Datum: a plug's pin axis at its front face; x to the right, all in mm. This part locks the plug to its receptacle and frees it by thumb from the right, with a 3 stroke.

- Collar to hold: 19.5 across, on the axis, shoulder 8.5 behind. It enters from the front and pulls forward with 150 N.
- Channel: 8 x 12, centred 6.5 behind and 17.5 below, closed at x = -10.7, open above towards the collar only from 2.5 to 8.8 behind, up to 6.9 below. Two side rails, 1.1 thick, lie 16.3 below, 1.5 proud.
- Opening at the right: 9.2 x 16.8, centred 7 behind and 15.2 below, from x = 12 to 8.2.
- Spring: 3.3 across, 8.4 behind and 20.5 below, pushing right at x = 3.3.
- Fixed stop peg: x = -5.6 to -3.1, 2.4 high, centred 20.5 below, reaching 3.9 behind.
- Two fixed legs cross the channel from front to back at x = -9.55 to -7.35, 17.7 to 18.5 and 22.5 to 23.3 below.

No grease may be used. V-0 plastic, 200,000 a year.

One moulding in PA6-GF30 V0 does the work of button, slider and latch. The thumb pushes left, so the tooth stands at the collar's lower left and moves away from it.

The collar meets a lead-in of about 20 degrees and pushes the tooth mainly downward. A 1.2 mm arm lets it bend, so the slider need not move dry under load. The tooth dips about 1.5 mm, 14.7 mm from where the root's rounding begins, so the root strain is 1.5 x 1.2 x 1.5 / 14.7² = 1.2%. That holds for a rounded root only. Sharp corners at the pad would at least double it, and glass-filled nylon can crack there; so both have a radius of 0.6 mm, half the arm's thickness, which leaves a peak only about a fifth higher.

The tooth's back is square and bears on 5.2 mm2, so 150 N gives 29 MPa. Its edge is an arc of the collar's own radius, and after 3 mm it clears the collar by about 0.35 mm.

Grooves run on the rails with 0.3 mm of play. A hook meets the peg at rest. The slider is cored from both sides to a 1.4 mm web, and three ribs on the pad give grip. The walls are still not even: the tooth is a solid 4.4 mm on its 1.2 mm arm, and 3.7 mm stay in front of the spring's inner end. Voids are likely there, so the first mouldings must be cut open at both places.

The model, in build123d:

```python
"""Button. Button, slider, hook and sprung latch tooth in one.

Origin: the pin's axis, in the plug's front face. Seen from the front, x runs to the right, y to the back and z up.
"""

from build123d import *

DRAFT = 0.7
STROKE, PLAY, COLLAR_D = 3, 0.3, 19.5
PAD_Y, PAD_Z, PAD_W, PAD_H, PAD_T, PAD_FACE, PAD_R = 7, -15.2, 8.7, 16.3, 1.4, 12.6, 0.5
PAD_RIB_PITCH = 5
PAD_RIB_L = 6
PAD_RIB_W = 1
PAD_RIB_H = 0.4
PAD_BACK = PAD_FACE - PAD_T
SLIDER_Y, SLIDER_Z, SLIDER_W, SLIDER_H = 6.5, -17.5, 7.4, 11.4
CHANNEL_END, ARM_END, BODY_END, BODY_TOP, RIM = -10.7, -7.5, -4, -13.8, 1.4
RAIL_Z = -16.3
RAIL_T = 1.1
TOOTH_TOP, TOOTH_BACK, TOOTH_HEEL, TOOTH_CENTRE = -7.2, 8.5, 0.5, (2.6, -0.25)  # its edge is the collar's arc about that centre
RAMP_R, RAMP_END = 10, 7.5  # a conical lead-in of 20 degrees
ARM_UNDER = -11.6
ARM_T = 1.2
ROOT_R = 0.6  # rounds the arm into the pad, above and below
HOOK_X, HOOK_H, HOOK_DEPTH, PEG_W = -5.6, 3, 1.4, 2.5
SPRING_D = 3.3
SPRING_FITTED = 14
COVER_Z = -20.5  # height of the stop peg and of the spring


def facing(y, way):
    """The plane at y that looks to the front (-1) or to the back (1), with z up."""
    return Plane((0, y, 0), x_dir=(-way, 0, 0), z_dir=(0, way, 0))


def span(x0, x1, y0, y1, mode=Mode.ADD):
    """A rectangle of the open sketch, between those edges."""
    with Locations(((x0 + x1) / 2, (y0 + y1) / 2)):
        Rectangle(abs(x1 - x0), abs(y1 - y0), mode=mode)


def tooth_ramp():
    """Room in front of the tooth: a cone from outside the collar to the tooth's edge"""
    with BuildPart() as ramp:
        with BuildSketch(facing(SLIDER_Y - SLIDER_W / 2, -1)):
            Circle(RAMP_R)
        with BuildSketch(facing(RAMP_END, -1)):
            with Locations(TOOTH_CENTRE):
                Circle(COLLAR_D / 2)
        loft()
    return ramp.part


bottom, front = SLIDER_Z - SLIDER_H / 2, SLIDER_Y - SLIDER_W / 2
seat, groove = CHANNEL_END + SPRING_FITTED, RAIL_T / 2 + PLAY
with BuildPart() as button:
    # Slider, grooved for the rails and cored from both sides, and over it the tooth on its arm
    with BuildSketch(facing(SLIDER_Y, -1)) as section:
        span(ARM_END, PAD_BACK + 0.5, ARM_UNDER, ARM_UNDER + ARM_T)
        # The arm's foot stands 0.1 proud of the pad, so that the draft doesn't cut its rounding short
        span(PAD_BACK - 0.1, PAD_BACK + 0.5, ARM_UNDER - 1.5 * ROOT_R, ARM_UNDER + ARM_T + 1.5 * ROOT_R)
        fillet(section.vertices().group_by(Axis.X)[-2].sort_by(Axis.Y)[1:3], ROOT_R)
        span(BODY_END, PAD_BACK + 0.5, bottom, BODY_TOP)
        span(ARM_END, BODY_END, RAIL_Z - groove + 0.2, BODY_TOP)
        span(ARM_END, TOOTH_HEEL, ARM_UNDER, TOOTH_TOP)
    extrude(amount=SLIDER_W / 2, taper=DRAFT)
    with BuildSketch(facing(front, -1)):
        span(ARM_END, PAD_BACK, RAIL_Z - groove, RAIL_Z + groove)
        span(seat + RIM, PAD_BACK - 0.5, bottom + RIM, RAIL_Z - groove - RIM)
    extrude(amount=(RIM - SLIDER_W) / 2, mode=Mode.SUBTRACT)
    mirror(about=facing(SLIDER_Y, -1))

    # Hook for the stop peg, and the spring's pocket
    with BuildSketch(facing(SLIDER_Y, -1)):
        span(ARM_END, BODY_END + 1, COVER_Z - HOOK_H / 2, COVER_Z + HOOK_H / 2)
    extrude(amount=SLIDER_W / 2, taper=DRAFT)
    with BuildSketch(facing(front, -1)):
        span(HOOK_X, HOOK_X + PEG_W + STROKE + 0.5, COVER_Z - HOOK_H / 2, COVER_Z + HOOK_H / 2)
    extrude(amount=-HOOK_DEPTH, mode=Mode.SUBTRACT)
    with BuildSketch(facing(SLIDER_Y + SLIDER_W / 2, -1)):
        span(ARM_END, seat, COVER_Z - SPRING_D / 2 - 0.2, COVER_Z + SPRING_D / 2 + 0.2)
    extrude(amount=SLIDER_W / 2, taper=DRAFT, mode=Mode.SUBTRACT)

    # The tooth's ramp, edge and square back; a pull lays it on the channel's front wall
    add(tooth_ramp(), mode=Mode.SUBTRACT)
    with BuildSketch(facing(RAMP_END, -1)):
        with Locations(TOOTH_CENTRE):
            Circle(COLLAR_D / 2)
    extrude(amount=-SLIDER_W, mode=Mode.SUBTRACT)
    with BuildSketch(facing(TOOTH_BACK, -1)):
        span(ARM_END, PAD_FACE, ARM_UNDER - 2 * ROOT_R, TOOTH_TOP)
    extrude(amount=-SLIDER_W, mode=Mode.SUBTRACT)

    # Pad with three ribs
    with BuildSketch(Plane.YZ.offset(PAD_BACK)):
        with Locations((PAD_Y, PAD_Z)):
            RectangleRounded(PAD_W, PAD_H, PAD_R)
    extrude(amount=PAD_T)
    fillet(button.faces().sort_by(Axis.X)[-1].edges(), 0.3)
    with BuildSketch(Plane.YZ.offset(PAD_FACE)):
        with Locations((PAD_Y, PAD_Z)), GridLocations(0, PAD_RIB_PITCH, 1, 3):
            SlotOverall(PAD_RIB_L, PAD_RIB_W)
    extrude(amount=PAD_RIB_H)
    fillet(button.edges().group_by(Axis.X)[-1], 0.35)

result = button.part
```
